- Fixes a small video camera in the nose of a racing quadcopter so that its aim can't shift.
- Datum: the lens axis.
- Camera: board 32 mm square behind the plate, M2 holes on a 28 mm square, set back 5 mm on spacers. Its lens, 14 mm across, looks forward through the plate. It weighs 12 g.
- Two side walls, 36 mm apart, each have a slot for a 1.5 mm thick, 14 mm long tab, centred on the axis and already set to the camera's angle.
- A 6 mm square bar joins the walls behind the plate, centred 22.5 mm above the axis, with M3 threads 8 mm either side of the middle.
- Landing shock is 28 g, about 3.3 N. Dusty outdoor use; 3,000 a year.

Aim matters more than strength here. The two tabs sit in the walls' angled slots and set the position, and two screws into the bar 22.5 mm higher stop the plate from rocking about them. No adjustment is left to slip.

Phenolic laminate 1.5 mm thick suits the slots and keeps the circuit board insulated; 3.3 N is nothing to it. I rout it 36 mm wide between the tabs and 46 mm tall, from 19 mm below the axis to 27 mm above, so it covers both the camera's holes and the bar.

The lens hole is 17 mm, leaving 1.5 mm all round the lens. The M2 holes are 2.2 mm and keep about 3 mm of material to the side edges. Round reliefs at the tab roots let the plate's edges seat square against the walls.

The model, in build123d:

```python
"""Camera plate."""

from build123d import *

PLATE_T = 1.5
BAY = 36  # between the side plates
M3_HOLE = 3.2
M2_HOLE = 2.2
TAB_L = 14
RELIEF_R = 0.9  # at the root of a tab, for the cutter's radius
BAR_HOLE_X = 8
CAMERA_HOLES = 28
LENS_HOLE = 17
CAMERA_PLATE_Y, CAMERA_BAR_Y = (-19, 27), 22.5


def outline(corners):
    """A sketch through corners (x, y, radius), given anticlockwise."""
    with BuildSketch() as sketch:
        Polygon(*[c[:2] for c in corners], align=None)
        for x, y, radius in corners:
            if radius:
                fillet(sketch.vertices().sort_by_distance((x, y, 0))[0], radius)
    return sketch.sketch


def both_sides(corners):
    return [*corners, *[(-x, y, r) for x, y, r in reversed(corners)]]


def tab(length=TAB_L):
    """A tab that stands out along +x from an edge on x = 0."""
    with BuildSketch() as sketch:
        Rectangle(2 * PLATE_T, length)
        chamfer(sketch.vertices().group_by(Axis.X)[-1], 0.3)
    return sketch.sketch


def reliefs(length=TAB_L):
    with BuildSketch() as sketch:
        with GridLocations(0, length + 2 * RELIEF_R, 1, 2):
            Circle(RELIEF_R)
    return sketch.sketch


def tabbed(corners, tabs_y, length=TAB_L):
    """The outline of a plate that stands between the side plates."""
    edge, lug, relief = outline(both_sides(corners)), tab(length), reliefs(length)
    with BuildSketch() as sketch:
        add(edge)
        with Locations(*[Location((side * BAY / 2, y), 90 - side * 90) for side in (1, -1) for y in tabs_y]):
            add(lug)
            add(relief, mode=Mode.SUBTRACT)
    return sketch.sketch


edge = tabbed([(BAY / 2, y, 3) for y in CAMERA_PLATE_Y], [0])
with BuildPart() as plate:
    with BuildSketch():
        add(edge)
        Circle(LENS_HOLE / 2, mode=Mode.SUBTRACT)
        with GridLocations(CAMERA_HOLES, CAMERA_HOLES, 2, 2):
            Circle(M2_HOLE / 2, mode=Mode.SUBTRACT)
        with Locations((BAR_HOLE_X, CAMERA_BAR_Y), (-BAR_HOLE_X, CAMERA_BAR_Y)):
            Circle(M3_HOLE / 2, mode=Mode.SUBTRACT)
    extrude(amount=PLATE_T)

result = plate.part
```
